Our indexer's camshaft carries an aluminium disc, Ø60 and 8 mm wide, turning at 45 rpm. During 90° of each turn the dial rests. I need an insert for the disc's rim that switches a sensor on inside that rest, for about 50°, so that there is margin at both ends.

The inductive sensor is M12, responds to ferrous metal only and looks straight at the rim from 1 mm away. Nothing may stand proud of the rim or the disc's sides. The disc will be slotted and drilled to suit your part. The slot may go in to 23 mm from the shaft's centre, which leaves 10.5 mm of aluminium above the bore.

The insert must not work loose over years of two-shift running indoors. Quantity: 600 a year.

The sensor answers only to iron, so the insert is plain S235. Its width sets the signal: 25 mm across a 30 mm radius covers 2 × asin(12.5 / 30) = 49°. Centred in the 90° rest, that leaves about 20° at each end. At 270° a second the signal lasts 0.18 s.

I laser-cut the outline from 7.94 mm plate, so the sides stay just inside the 8 mm disc. The cut gives the crown its 30 mm radius, and the gap to the sensor stays the same as the insert passes. The base is flat, 23 mm from the shaft's centre, and stops the insert from rocking in its slot.

One M3 screw pulls it down toward the shaft. Medium-strength threadlocker in the disc's thread keeps the screw from backing out over the years. Its head sits in a counterbore 3.2 mm deep, 0.2 mm below the crown, and 3.8 mm of steel remains under it. The edges are tumbled and the steel is phosphated.

The model, in OpenSCAD:

```openscad
// Dwell target.

$fn = 96;

CLEAR = 3.4;             // M3, ISO 273
COUNTERBORE = [6, 3.2];  // across and deep, for M3 ISO 4762 heads
TIMING_D = 60;
TARGET_WIDTH = 25;
TARGET_FLOOR = 23;
TARGET_SHEET = 7.94;
eps = 0.01;

// Drills down from the origin, along -z.
module drill(d, depth) {
    translate([0, 0, -depth])
        cylinder(d = d, h = depth + eps);
}

module counterbore(depth) {
    drill(CLEAR, depth);
    drill(COUNTERBORE[0], COUNTERBORE[1]);
}

module target() {
    difference() {
        linear_extrude(TARGET_SHEET)
            intersection() {
                translate([TARGET_FLOOR, -TARGET_WIDTH / 2])
                    square([TIMING_D / 2, TARGET_WIDTH]);
                circle(d = TIMING_D, $fn = 360);
            }

        // The screw enters at the crown and runs through to the floor.
        translate([TIMING_D / 2, 0, TARGET_SHEET / 2])
            rotate([0, 90, 0])
                counterbore(TIMING_D / 2 - TARGET_FLOOR + eps);
    }
}

target();
```
